Nine of these bars form the cargo floor of a delivery drone. Fruit cartons are slid on and strapped down by hand.

- Supports: two rails, 30 mm outside, axes 750 mm apart. Each has a level hole of 16.2 mm through both walls. The bar should reach the rails' outer faces. The bars are set in one rail first; the other rail is then pushed onto all nine at once.
- Carton: 434 mm wide, centred between the rails, 50 kg with its fruit. Normally seven bars share it. A sagging carton may rest on two.
- Worst load: 2 g, in a hard landing.
- Webbing straps loop round the two outermost bars and must not chafe.
- Mass counts nine times.
- Juice, rain and mud; the ends must be closable with standard tube plugs.

The fleet needs 540 a year.

Two bars may carry the whole carton: 50 × 9.81 × 2 / 2 = 491 N each. Over a 750 mm span, with the load spread on 434, that bends a bar with 491 / 4 × (750 − 217) = 65.4 N m.

The rails' holes limit the bar to 16 mm. A round tube with a 1.5 mm wall has a section modulus of 227 mm³, which gives 288 MPa. Common 6061-T6 yields at about 275 MPa and would have no margin, so I take 7075-T6. With seven bars sharing, the stress falls to 82 MPa.

The tube is sawn to 780 mm, which ends flush with the rails' outer faces. A 0.5 mm chamfer on each outer edge helps nine bars to enter the second rail together. The round, smooth surface is kind to straps and lets cartons slide. The open 13 mm bore takes standard plugs, and the tube is anodised.

The model, in FreeCAD:

```python
"""Slat."""

import FreeCAD as App
import Part
from FreeCAD import Vector

LEAD_IN = 0.5
SIDE_RAIL_D = 30
SLAT_D = 16
SLAT_WALL = 1.5
SIDE_RAIL_X = 375
SLAT_L = 2 * SIDE_RAIL_X + SIDE_RAIL_D


def tube(d, wall, length):
    outer = Part.makeCylinder(d / 2, length)
    return outer.cut(Part.makeCylinder(d / 2 - wall, length))


slat = tube(SLAT_D, SLAT_WALL, SLAT_L)
rims = [
    e for e in slat.Edges
    if isinstance(e.Curve, Part.Circle) and abs(e.Curve.Radius - SLAT_D / 2) < 1e-6
]
slat = slat.makeChamfer(LEAD_IN, rims)

result = slat
Part.show(result)
```
